A filter drum in a dust extractor works under 12 kPa of suction, and its lid has to be airtight. The seal between them is wanted, 150 a year.

- Both faces are flat steel, 242 mm in outside diameter.
- The drum's wall, 207 inside and 210 outside, ends level with its flange and is welded to it. The seal must also cover that joint.
- Six M5 screws stand on a 226 mm circle, the first at 30°. Each passes a steel spacer, 9 mm across and 1.6 thick, which sets the gap between the faces.
- Fine gypsum dust inside, and room temperature.
- The lid comes off for service, and the seal should be usable again.

The spacers fix the gap at 1.6 mm, so the sheet's thickness sets the squeeze. At 2 mm that is a fifth, but a ring of solid EPDM can't be pressed so far. Solid rubber gives way only sideways, and a ring 17 mm wide and 2 thick leaves it little room: at 50 Shore A it needs about 8 MPa, which on 11,600 mm² is over 90 kN. Six M5 screws of class 8.8 give about 42 kN, so the lid would stay off its spacers and bend between the screws.

So the ring is closed-cell EPDM sponge, 3 mm thick. The gap presses that by 1.4 mm, nearly half, at about 0.2 MPa. This takes 2.3 kN in all, or 0.4 kN a screw, and is far above the 12 kPa of suction. The spacers keep the screws from crushing it further. Even if half of the squeeze stays in the sponge, it comes back to 2.3 mm and can be used again.

The ring is die-cut flat. Its outside is 242 mm, level with lid and flange. The bore is 208 mm, so the rubber begins over the drum wall's own edge and covers the joint between wall and flange, yet doesn't stand into the drum.

Six holes of 9.4 mm let the spacers drop in with 0.2 mm of play all round. This leaves 4.3 mm of rubber inside each hole and 3.3 outside. The inner strip is the one that seals, so it gets the greater width.

CAD program (build123d, mm):

```python
"""Drum gasket."""

import math
from build123d import *

DRUM_D = 210
DRUM_BOLTS = 226
CUT = Mode.SUBTRACT
Z = Vector(0, 0, 1)


def polar(r, angle):
    return r * math.cos(math.radians(angle)), r * math.sin(math.radians(angle))


def circle_of(d, count, start=0):
    return [polar(d / 2, start + 360 * k / count) for k in range(count)]


def facing(point, way, across=None):
    """The place at a point whose z looks along way."""
    return Plane(point, x_dir=across, z_dir=way).location


def on_z(spots, z, way=1):
    return [facing((x, y, z), Z * way) for x, y in spots]


def outline(points, plane=Plane.XY):
    """A face through corners (u, v) or (u, v, radius)."""
    face = Face(Wire.make_polygon([(p[0], p[1], 0) for p in points]))
    for p in points:
        if len(p) > 2:
            face = face.fillet_2d(p[2], [face.vertices().sort_by_distance((p[0], p[1], 0))[0]])
    return plane * face


def section_of(points, edge):
    """A turned piece's half section through (r, z), with every outside corner broken."""
    line = [Vector(r, z) for r, z in points]
    sense = sum(a.cross(b).Z for a, b in zip(line, line[1:] + line[:1]))
    out = []
    for a, p, b in zip(line[-1:] + line[:-1], line, line[1:] + line[:1]):
        u, v = (p - a).normalized(), (b - p).normalized()
        size = min(edge, (p - a).length / 3, (b - p).length / 3)
        corner = edge and p.X > 0 and u.cross(v).Z * math.copysign(1, sense) > 0.99
        out += [p - u * size, p + v * size] if corner else [p]
    return outline([(p.X, p.Y) for p in out], Plane.XZ)


def turned(points, edge=0.5, at=None, mode=Mode.ADD):
    """Revolves a half section about z, or about the z of each place given."""
    if at is None:
        revolve(section_of(points, edge), Axis.Z, mode=mode)
    else:
        one = Solid.revolve(section_of(points, edge), 360, Axis.Z)
        add([one.moved(place) for place in at], mode=mode)


def ring(bore, d, z0, z1, edge=0.3, at=None, mode=Mode.ADD):
    turned([(bore / 2, z0), (d / 2, z0), (d / 2, z1), (bore / 2, z1)], edge, at, mode)


def holes(places, d, depth):
    """Plain holes, from each place down its z."""
    ring(0, d, -depth, 0, 0, places, CUT)


bore = DRUM_D - 2
t = 3  # closed-cell EPDM sponge, drawn free; the spacers stop the lid at 1.6
screw_hole = 9.4

with BuildPart() as part:
    ring(bore, DRUM_BOLTS + 16, 0, t, 0)
    holes(on_z(circle_of(DRUM_BOLTS, 6, 30), t), screw_hole, t)

result = part.part
```
